- At each corner of a printer's bed, this joins three things: the bed's arm, the ball nut that lifts it and the rail carriage that guides it.
- Datums: the screw's axis, and the top of the nut's flange. x points to the rail.
- Nut: flange below, body 28 mm diameter and 40 mm long above it, four M5 screws on a 38 mm circle. The screw is 16 mm.
- Rail carriage: face at x = 22, four M4 threads on a 26 mm square centred at a height of 64 mm.
- Bed arm: underside at a height of 20 mm, from x = -83 to -23, with a T-slot along y at x = -38.
- The warm bed grows by up to 1 mm. The right-hand arm must slide that far in x; one part should serve all corners.
- Room: y ±30 mm.
- Load: up to 740 N down from the arm. The nut must see no bending.
- 160 a year.

The arm pushes down beside the screw, and a ball nut mustn't take that moment. The rail carriage has to, so nut and carriage need one stiff body with a true right angle. I mill it from 6061 bar as three steps, 50 mm wide, and anodise it black.

- **Ledge:** 20 mm thick, under the arm. Two slots for M5 screws are 2 mm longer than wide, which gives the sliding arm ±1 mm.
- **Nut seat:** 28.1 mm bore in a block 45 mm high. The bracket rests on the nut's flange, so the weight presses on it and the four M5 screws only hold it in place.
- **Web:** 12 mm thick, against the carriage. It rises to 83 mm, so all four M4 heads lie above the nut's block, within reach of a key.

The web is the weakest place. With the load at the ledge's far edge and the screw holes taken off, it sees 740 x 52 / 984 = 39 MPa, low for this alloy.

CAD program (CadQuery, mm):

```python
"""Nut bracket. Three steps: a ledge for the bed's arm, the seat of the ball nut, and a web that is screwed to the rail's block."""

import math
import cadquery as cq

CLEAR = {3: 3.4, 4: 4.5, 5: 5.5, 6: 6.6, 8: 9}
LEAD_IN = 0.4  # at the mouths of seats and the ends of shafts

FRAME_X = 992
GRID, POST = 30, 60
INNER_SLOT = POST - GRID / 2
INNER_X = FRAME_X - POST
BED_Z = 287  # underside of its frame, 5 above the foot of the travel
ARM_X = 799
LEDGE_X, ARM_SLOT, ARM_FLOAT = 830, ARM_X + INNER_SLOT, 2  # the right arm's screws are drawn to 1 N m only, and slide in the ledges' slots
LIFT_X = 882
BLOCK_HIGH = 28
BLOCK_HOLES = 26
BLOCK_Z = 64
NUT_Z = BED_Z - 20
NUT_D, NUT_LONG, NUT_HOLES = 28, 40, 38 * math.sqrt(0.5)
BRACKET_HALF, BRACKET_SEAT, BRACKET_WEB, LEDGE_SINK = INNER_X - BLOCK_HIGH - LIFT_X, 45, 12, 7
SCREW_PASS = 18


def seat(d, floor):
    """A bore with a lead-in at its mouth."""
    section = [(0, 0), (d / 2 + LEAD_IN, 0), (d / 2, LEAD_IN), (d / 2, floor), (0, floor)]
    return cq.Workplane("XZ").polyline(section).close().revolve(360, (0, 0, 0), (0, 1, 0))


def ledge_slots(d, radius, deep):
    """The slots for the arm's screws: for their heads, or for their shanks."""
    return (
        cq.Workplane("XY", origin=(ARM_SLOT - LIFT_X, 0, 0))
        .rarray(GRID, GRID, 1, 2)
        .box(d + ARM_FLOAT, d, deep, centered=(True, True, False))
        .edges("|Z")
        .fillet(radius)
    )


end, ledge, web, top = LEDGE_X - LIFT_X, BED_Z - NUT_Z, BRACKET_HALF - BRACKET_WEB, BLOCK_Z + 19
steps = [(end, 0), (BRACKET_HALF, 0), (BRACKET_HALF, top), (web, top), (web, BRACKET_SEAT), (-BRACKET_HALF, BRACKET_SEAT), (-BRACKET_HALF, ledge), (end, ledge)]
bracket = (
    cq.Workplane("XZ")
    .polyline(steps)
    .close()
    .extrude(25, both=True)
    .cut(seat(NUT_D + 0.1, NUT_LONG + 1))  # nut housing 16
    .cut(cq.Workplane("XY").circle(SCREW_PASS / 2).extrude(BRACKET_SEAT))
    .cut(cq.Workplane("XY").rarray(NUT_HOLES, NUT_HOLES, 2, 2).circle(5 / 2).extrude(13))
)

# square block 15 table
block_screws = (
    cq.Workplane("YZ", origin=(web, 0, BLOCK_Z))
    .rarray(BLOCK_HOLES, BLOCK_HOLES, 2, 2)
    .circle(CLEAR[4] / 2)
    .extrude(BRACKET_WEB)
)

result = (
    bracket.cut(block_screws)
    .cut(ledge_slots(10, 4.5, LEDGE_SINK))
    .cut(ledge_slots(CLEAR[5], 2.6, ledge))
)
```
